A robotic mower cuts grass with three of these, each swinging freely on a pivot 76 mm from the axis of a disc that spins at 2,800 rpm both ways. The pivot is a 6 mm shoulder, 1 mm long, between the disc and a 9.6 mm screw head; the cut must be 200 mm wide, and a blade that strikes a stone must be able to fold back inside the disc's 88 mm radius. It works in wet grass, the owner replaces it as a wear part, and 60,000 a year go into new mowers, with spares on top.

The cutting circle needs 100 - 76 = 24 mm of reach beyond the pivot. Behind it 11 mm remain, so a folded blade's corners stay at 87.5 mm, inside the disc. That makes a strip of 35 x 18 mm.

At 0.6 mm thick it weighs 2.5 g and pulls with 0.0025 x 0.083 x 293² = 18 N. Beside the hole about 6 mm² of steel carry this, only 3 MPa, so thickness is a matter of stones and wear.

Stainless 420 can be hardened and resists rust in wet grass. The blank is stamped flat with its hole, hardened, then ground at 20° along both long edges, so that it cuts in either direction. The sharp edges lie on the lower face.

The 6.3 mm hole leaves 0.3 mm of play on the shoulder, and the thickness leaves 0.4 mm, so the blade swings even when dirty.

CAD program (FreeCAD, mm):

```python
"""Blade."""

import math
import FreeCAD as App
import Part
from FreeCAD import Vector

BLADE_L = 35
BLADE_W = 18
BLADE_T = 0.6
BLADE_REACH = 24
BLADE_BEVEL = 20

BLADE_HOLE_D = 6.3


def make_blade():
    """The pivot is the origin; both long edges are bevelled."""
    land = BLADE_T / math.tan(math.radians(BLADE_BEVEL))
    blade = Part.makeBox(BLADE_L, BLADE_W, BLADE_T, Vector(BLADE_REACH - BLADE_L, -BLADE_W / 2, 0))
    blade = blade.makeFillet(BLADE_T, [e for e in blade.Edges if e.BoundBox.ZLength > BLADE_T / 2])
    hole = Part.makeCylinder(BLADE_HOLE_D / 2, BLADE_T + 2, Vector(0, 0, -1))
    corners = [
        Vector(-BLADE_L, BLADE_W / 2, 0),
        Vector(-BLADE_L, BLADE_W / 2, BLADE_T),
        Vector(-BLADE_L, BLADE_W / 2 - land, BLADE_T),
    ]
    bevel = Part.Face(Part.makePolygon(corners + corners[:1])).extrude(Vector(2 * BLADE_L, 0, 0))
    return blade.cut(hole).cut([bevel, bevel.mirror(Vector(0, 0, 0), Vector(0, 1, 0))]).removeSplitter()


result = make_blade()
Part.show(result)
```
